This piece closes the underside of a 5-inch FPV quadcopter: four arms lie on its top face, clamped from above by another plate, and it carries the tail.

Datum: flight stack centre, +y aft, mm. From below, M3 screws pass at (±10, ±10) and M2 arm screws at (±22.5, -20.2) and (±22.5, 24.2). M2 screws hold standoffs on top at (±12, 26.3) and (±11.5, 70), and the GPS mount at (±13, 77.6). The video transmitter takes M1.6 screws in a 25.5 square about y = 47.3, or M2 in a 20 square about y = 46. A GPS tray swings about a cross axis at y = 91.2, 1.2 above this plate's underside. It folds forward under the tail, where this plate's end is its stop; otherwise it stays behind y = 82.

In a crash each standoff at y = 26.3 pushes down with 63 N. The tail carries only light parts, but the battery plug, held on its standoffs at y = 82.7, is pushed in and pulled out with 40 N. It meets grit and wet grass. Keep it light; we need 1,000 a year.

The job is a flat clamp face with many holes, so I mill it from 2 mm 7075-T6 sheet, anodised. The holes are 1.7, 2.1 and 3.1 mm for M1.6, M2 and M3.

The outline reaches out in four lobes to back each arm under its outer screw. Behind them it narrows to a tail. The two loaded standoffs bend the plate about the rear M3 screws, 16.3 mm ahead: the section there is 38 mm wide, less two 3.1 mm holes, and sees 2 x 63 x 16.3 / (31.7 x 2²/6) = 97 MPa, far below yield. So 2 mm is enough, and I leave that area solid.

The tail has little to carry. If this plate took the plug's 40 N alone, the pocketed section at y = 39.8, with a modulus of 11.7 mm³, would see 40 x 42.9 / 11.7 = 147 MPa, still far below yield. Four pockets, 1.2 mm deep from below, leave 0.8 mm there and keep the top face flat. The tail is 27.4 mm wide and swells to 30.6 at the M1.6 holes, which leaves 1.7 mm of metal outside them. Two tongues at the end reach the GPS mount's screws and stop at y = 80.6. There the folded tray comes up against them; in its other positions it clears them.

The model, in build123d:

```python
"""Bottom plate."""

import math
from build123d import *

BOTTOM_T = 2
LOW_POCKET = 1.2
POCKET_R = 1.6
M16_HOLE = 1.7
M2_HOLE = 2.1
M3_HOLE = 3.1
MOTOR_X, MOTOR_FRONT_Y, MOTOR_BASE = 88, -37.7, 140
FRONT_ARM = (MOTOR_X, MOTOR_FRONT_Y, -15)  # motor centre, sweep
REAR_ARM = (MOTOR_X, MOTOR_FRONT_Y + MOTOR_BASE, 50)
SHANK_W = 9
ARM_SCREW_X = 22.5
STACK = 20
VTX_WIDE, VTX_WIDE_Y, VTX_NARROW, VTX_NARROW_Y = 25.5, 47.3, 20, 46
MID_POST = (12, 26.3)
TAIL_POST = (11.5, 70)
CHEEK_SCREW = (13, 77.6)


def flipped(corners):
    """The same corners on the other side of the centre line."""
    return [(-x, *rest) for x, *rest in reversed(corners)]


def whole(half):
    return half + flipped(half)


def pairs(*points):
    return [(side * x, y) for x, y in points for side in (1, -1)]


def square(pitch, y=0):
    return pairs((pitch / 2, y - pitch / 2), (pitch / 2, y + pitch / 2))


def on_arm(arm, x, aside=0):
    """The point at x on a line that runs beside the arm's centre line."""
    sweep = math.radians(arm[2])
    return x, arm[1] + (x - arm[0]) * math.tan(sweep) + aside / math.cos(sweep)


ARM_SCREWS = [on_arm(FRONT_ARM, ARM_SCREW_X), on_arm(REAR_ARM, ARM_SCREW_X)]
WAIST_X, WAIST_Y = 15.3, 5.6
FRONT_SHOULDER, REAR_SHOULDER = (23.5, -26.6, 1.5), (27.4, 20.2, 1.5)
LOBES = [FRONT_SHOULDER, (29, -22.5, 1), (*on_arm(FRONT_ARM, 26, SHANK_W / 2), 1.5), (*on_arm(FRONT_ARM, WAIST_X, SHANK_W / 2), 2),
         (WAIST_X, WAIST_Y, 3), REAR_SHOULDER, (27.5, 26.6, 1.5), (25.4, 28.6, 1.5), (19.9, 28.4, 1.5)]
BOTTOM_OUTLINE = whole([(3.5, -22.2, 25), *LOBES, (17.2, 25.3, 1.3), (WAIST_X, 26.8, 1.3), (WAIST_X, 35.5, 1.5), (13.7, 38, 2),
                        (13.7, 55, 2), (WAIST_X, 57.5, 2), (WAIST_X, 79, 1.5), (13.6, 80.6, 1.2), (10.3, 79.6, 1.5),
                        (9.8, 73.3, 2), (6, 69.8, 3)])
TAIL_POCKETS = [[(3, 37.6), (9, 39.8), (9, 51), (3, 53.8)], [(3, 58.4), (9, 60), (9, 64.2), (3, 66.2)]]


def pockets(*plans):
    """Each plan with round corners, on both sides."""
    half = [[(x, y, POCKET_R) for x, y in plan] for plan in plans]
    return half + [flipped(plan) for plan in half]


def profile(corners, plane=Plane.XY):
    """A sketch of corners with their radii."""
    rounded = [corner for corner in corners if len(corner) > 2 and corner[2]]
    with BuildSketch(mode=Mode.PRIVATE) as sketch:
        with BuildLine():
            Polyline(*[corner[:2] for corner in corners], close=True)
        make_face()
        for radius in sorted({r for *_, r in rounded}):
            places = [(x, y) for x, y, r in rounded if r == radius]
            fillet([v for v in sketch.vertices() if any(math.dist((v.X, v.Y), place) < 0.01 for place in places)], radius)
    return plane * sketch.sketch


def profiles(plans, z=0):
    return [profile(plan, Plane.XY.offset(z)).face() for plan in plans]


def upward(corners, height, z=0, mode=Mode.ADD):
    """Extrudes a plan (x, y) from z."""
    return extrude(profile(corners, Plane.XY.offset(z)), height, dir=(0, 0, 1), mode=mode)


def drill(holes):
    """Through holes, as {diameter: places}."""
    for diameter, places in holes.items():
        with Locations(*places):
            Hole(diameter / 2)


BOTTOM_POCKETS = pockets(*TAIL_POCKETS)
BOTTOM_HOLES = {M16_HOLE: square(VTX_WIDE, VTX_WIDE_Y), M3_HOLE: square(STACK),
                M2_HOLE: pairs(*ARM_SCREWS, MID_POST, TAIL_POST, CHEEK_SCREW) + square(VTX_NARROW, VTX_NARROW_Y)}

with BuildPart() as plate:
    upward(BOTTOM_OUTLINE, BOTTOM_T)
    extrude(profiles(BOTTOM_POCKETS), LOW_POCKET, dir=(0, 0, 1), mode=Mode.SUBTRACT)
    drill(BOTTOM_HOLES)

result = plate.part
```
